- Job: close one side of a worm reducer's drum, carry one output bearing and seal, and stand the unit on the machine frame. 10,000 a year.
- Datum: the joint face, on the output axis.
- Drum: 100 mm outside, bored 66 H7, with four M5 threads on an 86 circle, one straight above the axis. The O-ring is in the drum's face.
- Bearing: 55 outside, 13 wide, lying from 0.5 to 13.5 mm inside the joint face. It slides in its seat against a 45 x 55 x 0.5 shim.
- Lip seal: 47 outside, 7 wide, outboard of the bearing. The shaft ends 12 mm outside the joint face.
- Frame: flat, 71 mm below the axis, two M6 bolts per plate. The unit has to be lined up along the shaft before they are tightened.
- Loads: 2.3 kN radially at the bearing, and up to 1.7 kN on one foot bolt.

Ten thousand a year justifies a pressure die, in A380. Everything outside the joint face but six rib ends is drafted along the pull: a 4 mm plate, a hub 11 high, eight ribs, and two feet joined by a ledge. Two of the ribs run from the hub down to the feet, where the load goes. The other six stop on the plate in an end face 1.5 mm high, drawn without draft; it needs 2° before the die is cut.

Inside, a 65.97 spigot 13.5 long centres the plate in the drum. It holds the 55 mm bearing seat with 5.5 mm of wall round it. The step to the 47 mm seal bore backs the shim. Spigot and both seats are machined in one set-up, so they stay concentric.

The feet are about 9 mm thick and 20.5 deep. With the bolt at the outer end of its slot, 10.5 mm from the plate, 1.7 kN bends a foot's root to about 50 MPa. Slots 7 x 11 let an M6 bolt and its washer shift about 2 mm each way along the shaft. The soles are milled flat.

The part in build123d (millimetres):

```python
"""Side plate."""

from functools import cache
from math import cos, radians, tan
from build123d import *

axis_height = 71
stock, bore_stock = 0.5, 0.3  # on the machined faces and bore mouths of the pressure die castings
draft, slight_draft, blend = 2, 1, 0.8
edge_break = 0.3  # on the machined edges that a hand meets
output_bearing, end_bearing, input_bearing = (30, 55, 13), (15, 35, 11), (20, 32, 7)  # 6006, 7202, 6804
output_seal = (30, 47, 7)
output_shim = (45, 55, 0.5)
screw_hole = 5.5
hole_play = 0.01
spigot_play = 0.03
output_seat, end_seat, input_seat = (size[1] + hole_play for size in (output_bearing, end_bearing, input_bearing))
drum_d = 100
drum_half = 30.5
side_circle = 86
side_screws = 4
register_d = 66
plate_t, hub_d, hub_top, seal_lead = 4, 54, 11, 0.5
rib_angle, rib_width, rib_end, rib_low = 20, 2.5, 46, 1.5
foot_span, foot_gap, foot_t, foot_reach, sole_stock = 97, 42, 9, 20.5, 0.7
ledge_t, ledge_lift, ledge_reach = 5, 1, 10
slot_width, slot_length, slots_along, slots_across = 7, 11, 70, 85  # for M6 bolts
boss_height = output_shim[2] + output_bearing[2]
edge = 0.5
BASE = (Align.CENTER, Align.CENTER, Align.MIN)


def slope(length, angle=draft):
    return length * tan(radians(angle))


def rounded(points, corners, radius=blend):
    """A polygon with a radius at the listed corners."""
    face = Face(Wire.make_polygon(points))
    return face.fillet_2d(radius, [face.vertices().sort_by_distance(points[k])[0] for k in corners]) if corners else face


def turned(points, plane=Plane.XY, mode=Mode.ADD, blends=()):
    """A body of revolution about the plane's normal, from (radius, height) corners."""
    add(Solid.revolve(plane * (Plane.XZ * rounded(points, blends)), 360, Axis(plane.origin, plane.z_dir)), mode=mode)


def rib(width, *stations):
    """A drafted rib along x with rounded crest and roots; stations are (x, floor, crest)."""
    sections = []
    for x, floor, crest in stations:
        root = width / 2 + slope(crest - floor)
        flank = [(root + blend, floor - 1), (root + blend, floor - 0.05), (root, floor - 0.05), (width / 2, crest)]
        sections.append(Plane.YZ.offset(x) * rounded(flank + [(-y, z) for y, z in flank[::-1]], range(2, 6), 0.6).outer_wire())
    return Solid.make_loft(sections, ruled=True)


@cache
def plate_casting():
    """z runs outward from the joint face, y upward from the output axis; parted on that face."""
    sole, foot_top = -axis_height - sole_stock, foot_t - axis_height
    with BuildPart() as casting:
        with BuildSketch(Plane.XY.offset(-stock)):
            with BuildLine():
                arc = CenterArc((0, 0), drum_d / 2, -1, 182)
                Polyline(arc @ 1, (-foot_span / 2, sole), (foot_span / 2, sole), arc @ 0)
            make_face()
        extrude(amount=plate_t + stock, taper=slight_draft)
        with BuildSketch(Plane.XY.offset(-stock)):
            with Locations((0, sole)), GridLocations((foot_span + foot_gap) / 2, 0, 2, 1):
                Rectangle((foot_span - foot_gap) / 2, foot_t + sole_stock, align=(Align.CENTER, Align.MIN))
        extrude(amount=foot_reach + stock, taper=slight_draft)
        with BuildSketch():
            with Locations((0, ledge_lift - axis_height)):
                Rectangle(foot_gap + 4, ledge_t, align=(Align.CENTER, Align.MIN))
        extrude(amount=ledge_reach, taper=draft)
        at_hub, at_foot = (hub_d / 2 - 2, plate_t, hub_top - 1), (1.5 - foot_top / cos(radians(rib_angle)), plate_t, foot_reach - 0.2)
        with Locations(Rot(0, 0, -rib_angle), Rot(0, 0, rib_angle)):
            with PolarLocations(0, 3, 0, 270):
                add(rib(rib_width, at_hub, (rib_end, plate_t, plate_t + rib_low)))
            add(rib(rib_width, at_hub, at_foot), rotation=(0, 0, 270))
        boss, seat, seal = register_d / 2 + bore_stock, output_bearing[1] / 2 - bore_stock, output_seal[1] / 2 - bore_stock
        foot = boss + slope(boss_height)
        turned([(0, -boss_height), (boss, -boss_height), (foot, -stock), (foot + 1.5, -stock), (foot + 1.5, plate_t),
                (hub_d / 2 + slope(hub_top), plate_t), (hub_d / 2, hub_top), (0, hub_top)], blends=(2, 5, 6))
        turned([(0, -boss_height), (seat, -boss_height), (seat - slope(boss_height), -stock), (seal - slope(hub_top), -stock),
                (seal, hub_top - seal_lead - bore_stock), (output_seal[1] / 2 + seal_lead, hub_top), (0, hub_top)], mode=Mode.SUBTRACT, blends=(2,))
    return casting.part


with BuildPart() as plate:
    add(plate_casting())
    boss, seat, seal = (register_d - spigot_play) / 2, output_seat / 2, output_seal[1] / 2
    turned([(boss, 0), (boss, edge - boss_height), (boss - edge, -boss_height), (drum_d, -boss_height), (drum_d, 0)], mode=Mode.SUBTRACT)
    turned([(0, -boss_height), (seat + edge, -boss_height), (seat, edge - boss_height), (seat, 0), (seal, 0), (seal, hub_top),
            (0, hub_top)], mode=Mode.SUBTRACT)
    with PolarLocations(side_circle / 2, side_screws):
        Cylinder(screw_hole / 2, plate_t, align=BASE, mode=Mode.SUBTRACT)
    sole = Plane.XZ.offset(axis_height)
    split(bisect_by=sole, keep=Keep.BOTTOM)
    with BuildSketch(sole):
        with Locations((0, slots_across / 2 - drum_half)), GridLocations(slots_along, 0, 2, 1):
            SlotOverall(slot_length, slot_width, rotation=90)
    extrude(amount=-foot_t, mode=Mode.SUBTRACT)
    joint_face, soles = plate.faces().sort_by(SortBy.AREA)[-1], plate.faces().sort_by(Axis.Y)[0]
    chamfer(joint_face.outer_wire().edges().sort_by(Axis.Y)[1:] + soles.edges(), edge_break)

result = plate.part
```
